We need the piece that joins two hollow rod halves through the piston of a pneumatic slide, and sends the air from each half to its own side.

Datum: the middle of the piston, on the axis; it is the same both ways. The piston's web reaches 2.3 mm and has a 7 mm bore. There each rod half begins, with a 7 mm pilot bore to 9.3 mm, then a 1/4-28 thread to 20.1 mm and drilled room to 22.3 mm. A 3 mm air bore follows. A slot across the rod's end, from 2.3 to 4.3 mm, lets the air out.

The two air ways must never meet; a 5 x 1 mm O-ring is available for the piston's bore. Air at 7 bar pulls or pushes with 220 N, reversing each stroke. 500 a year.

The stud does three jobs on one axis: it centres, clamps and carries air.

A 6.97 mm collar fits the piston and both pilots, so the rod halves line up on a diameter and not on their threads. Beyond it a 1/4-28 thread at each end draws the halves together. The overall length of 37 mm stops short of the drilled floors.

Air enters a 2.5 mm hole from each end, leaves by a 1.8 mm cross hole, and runs round a 2 mm groove to the rod's slot, however the thread happens to stop. The holes end short of each other and leave 3.3 mm solid. A groove over that middle takes the O-ring, which closes the way round the outside.

The weakest section is at the cross hole, about 12.5 mm². Tightened to 1 N m (790 N) and with 220 N on top, it sees at most 81 MPa in tension. Turned 303 stainless carries that and doesn't rust in the air.

The model, in CadQuery:

```python
"""Piston stud. Joins the rod halves through the piston, at 1 N m with strong thread locker; its solid middle parts the two air ways."""

import math
import cadquery as cq

INCH = 25.4
EDGE = 0.3  # edge break and lead-in
UNF_14_D = INCH / 4  # 1/4-28 UNF
POINT = 140  # point angle of the drills
PISTON_WEB = 4.6
PILOT_D, PILOT_PLAY, PILOT_DEPTH = 7, 0.03, 7
STUD_L, STUD_LEAD = 37, 0.6
STUD_GROOVE_D = 5.4
STUD_GROOVE_W = 1.4
STUD_COLLAR = PISTON_WEB / 2 + PILOT_DEPTH - 0.1
STUD_RELIEF_D, RELIEF_W = 5.1, 1.6
AIR_W = 2  # width of the air groove on the stud and of the slots in the rod
AIR_HOLE, AIR_CROSS_HOLE = 2.5, 1.8
AIR_AT = PISTON_WEB / 2 + AIR_W / 2
AIR_DRILLED = STUD_L / 2 - PISTON_WEB / 2 + 0.2


def point_length(d):
    return d / 2 / math.tan(math.radians(POINT / 2))


def band(inner, outer, z, width):
    """A ring, or the cutter of a groove."""
    return cq.Workplane("XY", origin=(0, 0, z)).circle(outer / 2).circle(inner / 2).extrude(width)


end, collar = STUD_L / 2, PILOT_D - PILOT_PLAY
stud = (
    cq.Workplane("XY")
    .circle(collar / 2)
    .extrude(STUD_COLLAR)
    .faces(">Z")
    .edges()
    .chamfer(EDGE)
    .faces(">Z")
    .workplane(origin=(0, 0, STUD_COLLAR))
    .circle(UNF_14_D / 2)
    .extrude(end - STUD_COLLAR)
    .faces(">Z")
    .edges()
    .chamfer(STUD_LEAD)
    .cut(band(STUD_RELIEF_D, collar, STUD_COLLAR, RELIEF_W))
)

# Air way: along the axis, across, and round the groove to the rod's slot
floor = end - AIR_DRILLED
air_hole = (
    cq.Workplane("XZ")
    .polyline([(0, end), (AIR_HOLE / 2, end), (AIR_HOLE / 2, floor), (0, floor - point_length(AIR_HOLE))])
    .close()
    .revolve(360, (0, 0, 0), (0, 1, 0))
)
cross_hole = cq.Workplane("YZ", origin=(0, 0, AIR_AT)).circle(AIR_CROSS_HOLE / 2).extrude(collar, both=True)
stud = stud.cut(band(STUD_GROOVE_D, collar, AIR_AT - AIR_W / 2, AIR_W)).cut(air_hole).cut(cross_hole)

stud = stud.mirror("XY", union=True)
stud = stud.cut(band(STUD_GROOVE_D, collar, -STUD_GROOVE_W / 2, STUD_GROOVE_W))

result = stud
```
